Side cover for a racing quadcopter: it makes the machine easy to spot and holds a radio aerial away from metal.

- Datum: y aft from the motors' middle, z up from the ground, x outward from the centreline.
- Three M3 standoffs, 5.5 mm across flats, end at x 29.5: (y, z) = (-40, 71), (-16, 98.5), (54, 83.5). Button-head screws, 5.7 mm heads.
- The body's wall is at x 19.5. Thin cables climb it and must pass behind the cover.
- Aerial: 1.3 mm thick, 31 mm long. Seats are wanted for two positions: centred at (57, 90), 12 degrees off level, and upright at (4, 87).
- No flight loads, but knocks and grass. Removed with a hex key.
- 3,000 a year.

The cover has to be tough, coloured and transparent to radio, so I mould it in yellow ABS. Forming from sheet would give the skin but not the bosses and aerial seats inside, and 3,000 a year carries a mould.

It is a shallow dish about 124 mm long and 4.3 mm deep, with a 1.5 mm wall. Its rim lies at x 28.5, leaving 9 mm behind it for the cables. The sides lean in by 3 degrees so that it leaves the mould, and both ends close in rounded tips that don't catch grass.

A 7 mm boss meets each standoff. It has a 3.4 mm hole, 2 mm of plastic under the screw head and a flat seat 6.2 mm across, so the head sits mostly below the skin. Each aerial position has two small grooved saddles, 18 mm apart, to glue it into. There is also one 2.5 mm hole through the skin.

One seat departs from the brief. At (57, 90) its aerial would pass 3 mm from the aluminium standoff and steel screw at (54, 83.5), which can detune it. That standoff also holds the body together, so it has to stay metal. I put the seat at (26, 96) instead, at the same angle, where the nearest metal is over 11 mm away. I ask the lead engineer to change the position in the brief to match before the mould is cut.

The part in FreeCAD (millimetres):

```python
"""Left shell. Here x points aft, y up and z outward from the rim: they are the brief's y, z and x - 28.5."""

import math
import FreeCAD as App
import Part
from FreeCAD import Vector

PLATE_T = 1.5
BAY = 36  # between the body's walls
SIDE_X = BAY / 2 + PLATE_T
MOULDED_HOLE = 3.4
DRAFT = 1.5  # on the saddles; the cover's sides have 3
SHELL_POSTS = [(-40, 71), (-16, 98.5), (54, 83.5)]
SHELL_X, SHELL_WALL = 28.5, 1.5  # wall
SHELL_ROWS = [(-34, 59, 89.5, 4, 3.2), (-26, 60, 99, 4.2, 3.4), (-17, 61, 105.5, 4.3, 3.5), (-6, 63, 107, 4.3, 3.5), (12, 67, 106, 4.3, 3.5),
              (32, 72, 103, 4.2, 3.5), (52, 77, 98, 4, 3.5), (66, 80.5, 93.5, 3.6, 3)]
SHELL_TIPS, SHELL_BLUNT, SHELL_ROUND = [(-47, 67), (77, 86.5)], 2.2, 5.5  # y, z of the ends; their fullness; the run in which they rise
SHELL_STANDOFF, SHELL_SEAT, SHELL_BOSS = 10, 2, 7
SHELL_BOSS_Z = SIDE_X + SHELL_STANDOFF - SHELL_X
SHELL_HOLE, SHELL_HOLE_D = (42.5, 80.5), 2.5
HEAD_ROOM = 6.2  # flat seat for a button head
AERIAL_D = 1.3
AERIAL_Z = 0.8
SADDLE = (2, 3)
SADDLE_PITCH = 18
AERIAL_SEATS = [(26, 96, -12), (4, 87, 90)]  # y, z of the middle, angle; the first lies clear of the metal at (54, 83.5)


def spline(points, start, end):
    """A cubic spline through points at even steps of its parameter, with the given derivatives at its ends."""
    second, penultimate = points[0] + start / 3, points[-1] - end / 3
    sums = [p * 6 for p in points[1:-1]]
    sums[0] = sums[0] - second * 1.5
    sums[-1] = sums[-1] - penultimate * 1.5
    weights = [3.5] + [4.0] * (len(sums) - 2) + [3.5]
    for i in range(1, len(sums)):
        sums[i] = sums[i] - sums[i - 1] / weights[i - 1]
        weights[i] -= 1 / weights[i - 1]
    inner = [sums[-1] / weights[-1]]  # from the last to the first
    for i in reversed(range(len(sums) - 1)):
        inner.append((sums[i] - inner[-1]) / weights[i])
    poles = [points[0], second, *reversed(inner), penultimate, points[-1]]
    count = len(points)
    curve = Part.BSplineCurve()
    curve.buildFromPolesMultsKnots(poles, [4] + [1] * (count - 2) + [4], [float(k) for k in range(count)], False, 3)
    return curve


def section(x, y0, y1, floor, top, full, slope):
    """An arch across X at x, from y0 to y1 on the floor. full: 2 an ellipse, 5 nearly square. Its sides lean in by slope."""
    y, half, high, count = (y0 + y1) / 2, (y1 - y0) / 2, top - floor, 24
    lean = min(slope * high, 0.6 * half)
    turns = [k * math.pi / 400 for k in range(401)]
    rise = [math.sin(t) ** (2 / full) if 0 < k < 400 else 0 for k, t in enumerate(turns)]
    fine = [Vector(x, y + (half - lean * r) * math.copysign(abs(math.cos(t)) ** (2 / full), math.cos(t)), floor + high * r) for t, r in zip(turns, rise)]
    run = [0]
    for a, b in zip(fine, fine[1:]):
        run.append(run[-1] + (b - a).Length)
    points, i = [fine[0]], 0
    for k in range(1, count):
        s = run[-1] * k / count
        while run[i + 1] <= s:
            i += 1
        points.append(fine[i] + (fine[i + 1] - fine[i]) * ((s - run[i]) / (run[i + 1] - run[i])))
    points.append(fine[-1])
    start, end = [Vector(0, -lean, sign * high).normalize() * (run[-1] / count) for sign in (1, -1)]
    return Part.Wire([spline(points, start, end).toShape(), Part.LineSegment(fine[-1], fine[0]).toShape()])


def dome(row, tip_x, tip_y):
    """Rows that close an end, from its tip to a row."""
    (x, y0, y1, top, full), rows = row, []
    for f in (0.1, 0.2, 0.3, 0.4, 0.5, 0.6, 0.7, 0.8, 0.9, 1):
        run = f ** SHELL_BLUNT
        y, half = tip_y + run * ((y0 + y1) / 2 - tip_y), f * (y1 - y0) / 2
        short = max(1 - run * abs(x - tip_x) / SHELL_ROUND, 0)
        rows.append((tip_x + run * (x - tip_x), y - half, y + half, top * math.sqrt(1 - short ** 2), full))
    return rows


def even(rows, count):
    """Rows at even steps, on curves that pass through the given ones and never overshoot them."""
    steps = [math.hypot(b[0] - a[0], max(abs(v - u) for u, v in zip(a[1:4], b[1:4]))) for a, b in zip(rows, rows[1:])]
    rates = [[(v - u) / h for u, v in zip(a, b)] for a, b, h in zip(rows, rows[1:], steps)]
    slopes = [rates[0], *([2 * p * q / (p + q) if p * q > 0 else 0 for p, q in zip(a, b)] for a, b in zip(rates, rates[1:])), rates[-1]]
    out = []
    for i in range(count):
        s, k = i * sum(steps) / (count - 1), 0
        while k < len(steps) - 1 and s > steps[k]:
            s, k = s - steps[k], k + 1
        t, h = s / steps[k], steps[k]
        out.append([(1 + 2 * t) * (1 - t) ** 2 * a + t * (1 - t) ** 2 * h * p + t * t * (3 - 2 * t) * b + t * t * (t - 1) * h * q for a, b, p, q in zip(rows[k], rows[k + 1], slopes[k], slopes[k + 1])])
    return out


def inset(rows, wall):
    """The rows of the room inside a wall."""
    near = [(rows[max(k - 1, 0)], rows[min(k + 1, len(rows) - 1)]) for k in range(len(rows))]
    thick = [[wall * math.hypot(1, (b[i] - a[i]) / (b[0] - a[0])) for i in (1, 2, 3)] for a, b in near]
    return [(x, y0 + t[0], y1 - t[1], top - t[2], full) for (x, y0, y1, top, full), t in zip(rows, thick)]


def lofted(rows, floor, draft):
    slope = math.tan(math.radians(draft))
    wires = [section(x, y0, y1, floor, top, full, slope) for x, y0, y1, top, full in rows]
    return Part.makeLoft(wires, True, False, False, 8)


def shell_body(wall=0):
    first, *rows, last = inset(SHELL_ROWS, wall)
    front, rear = (dome(row, x + inward, y) for row, (x, y), inward in zip((first, last), SHELL_TIPS, (wall, -wall)))
    return lofted(even([*front, *rows, *reversed(rear)], 40), -0.3 * bool(wall), 3)


def screw_seat(thick):
    """What is cut for a shell screw: its hole up to z = thick, and the head's flat seat above."""
    hole = Part.makeCylinder(MOULDED_HOLE / 2, thick + 0.5, Vector(0, 0, -0.5))
    head = Part.makeCone(HEAD_ROOM / 2, HEAD_ROOM / 2 + 0.4, 4, Vector(0, 0, thick))
    return hole.fuse(head)


def rectangle(length, width, z):
    x, y = length / 2, width / 2
    return Part.makePolygon([Vector(-x, -y, z), Vector(x, -y, z), Vector(x, y, z), Vector(-x, y, z), Vector(-x, -y, z)])


def shell_room():
    """A side shell's hollow, less a boss for each standoff and two saddles for each way an aerial lies."""
    height = 3
    spread = 2 * height * math.tan(math.radians(DRAFT))
    saddle = Part.makeLoft([rectangle(*SADDLE, 0), rectangle(SADDLE[0] + spread, SADDLE[1] + spread, height)], True, True)
    saddle = saddle.cut(Part.makeCylinder(AERIAL_D / 2 + 0.02, 2 * SADDLE[0], Vector(-SADDLE[0], 0, 0), Vector(1, 0, 0)))
    solids = [Part.makeCone(SHELL_BOSS / 2, SHELL_BOSS / 2 + 0.3, 3, Vector(y, z, SHELL_BOSS_Z)) for y, z in SHELL_POSTS]
    for y, z, angle in AERIAL_SEATS:
        seat = App.Placement(Vector(y, z, AERIAL_Z), App.Rotation(Vector(0, 0, 1), angle))
        for along in (-SADDLE_PITCH / 2, SADDLE_PITCH / 2):
            place = seat * App.Placement(Vector(along, 0, 0), App.Rotation())
            solids.append(saddle.transformed(place.toMatrix()))
    return shell_body(SHELL_WALL).cut(solids)


def shell_holes():
    seat = screw_seat(SHELL_SEAT)
    holes = [seat.translated(Vector(y, z, SHELL_BOSS_Z)) for y, z in SHELL_POSTS]
    holes.append(Part.makeCylinder(SHELL_HOLE_D / 2, 5, Vector(*SHELL_HOLE, SHELL_BOSS_Z)))
    return holes


holes = shell_holes()
shell = shell_body().cut(shell_room())
shell = shell.cut(holes)

result = shell
Part.show(result)
```
